A survey boat lowers its sonar through a wet shaft in the hull on a carriage that slides 500 mm along two upright rails. Design the rail. Heights are from its foot, which is welded into a tie plate and bolted from below with M10. A lid steadies it at 720 mm, and a crosshead is screwed on top at 1,302 mm with M10, where the lift's actuator loads each rail with 1 kN. With the sonar down, the carriage's polymer bushes press sideways with 2.0 kN at 25 mm and 1.6 kN the opposite way at 165 mm. Bushes and seals follow the rail's size, up to 35 mm. The lower end is always in seawater; twenty a year.

Taking foot and lid as supports, the two bush forces leave 0.30 kN at the lid, and so 0.30 × 555 = 166 Nm at the upper bush. A 20 mm rod would reach 211 MPa, past the yield of annealed 316. At 30 mm it is 63 MPa, and the rod bends only half as much as one of 25 mm, which keeps the carriage running freely.

Stainless 316 is strong enough, but in constant seawater it corrodes in crevices, such as those under the bushes and where the rail enters its tie. As drawn, nothing guards it: before the lift goes afloat, a 54 mm zinc disc anode must be bolted to bare metal on the tie, and renewed when half of it is gone. I buy bar ground to size, because the polymer bushes need a smooth, straight surface over the whole travel, and then only saw it to 1,302 mm. Each end is tapped M10, 24 mm deep, on the axis. There are no shoulders or flats, so bushes and seals slide on from the top. The top edge has a chamfer of 1 mm at 45°, because a sharp one would cut the seals, which grip the rail, and score the bushes as they go on. It narrows the end to 28 mm, which enters the seals' 29.3 mm bore freely. The rod is passivated after it is welded to its tie.

CAD program (CadQuery, mm):

```python
"""Guide."""

import cadquery as cq

GUIDE_D = 30
GUIDE_FOOT_Z = 118
GUIDE_TOP_Z = 1420
LEAD_IN = 1  # chamfer of the top edge, over which seals and bushes go on

length = GUIDE_TOP_Z - GUIDE_FOOT_Z
rod = (
    cq.Workplane("XY")
    .circle(GUIDE_D / 2)
    .extrude(length)
    .faces(">Z")
    .edges()
    .chamfer(LEAD_IN)
    .faces("<Z")
    .workplane()
    .hole(10, 24)
    .faces(">Z")
    .workplane()
    .hole(10, 24)
)

result = rod
```
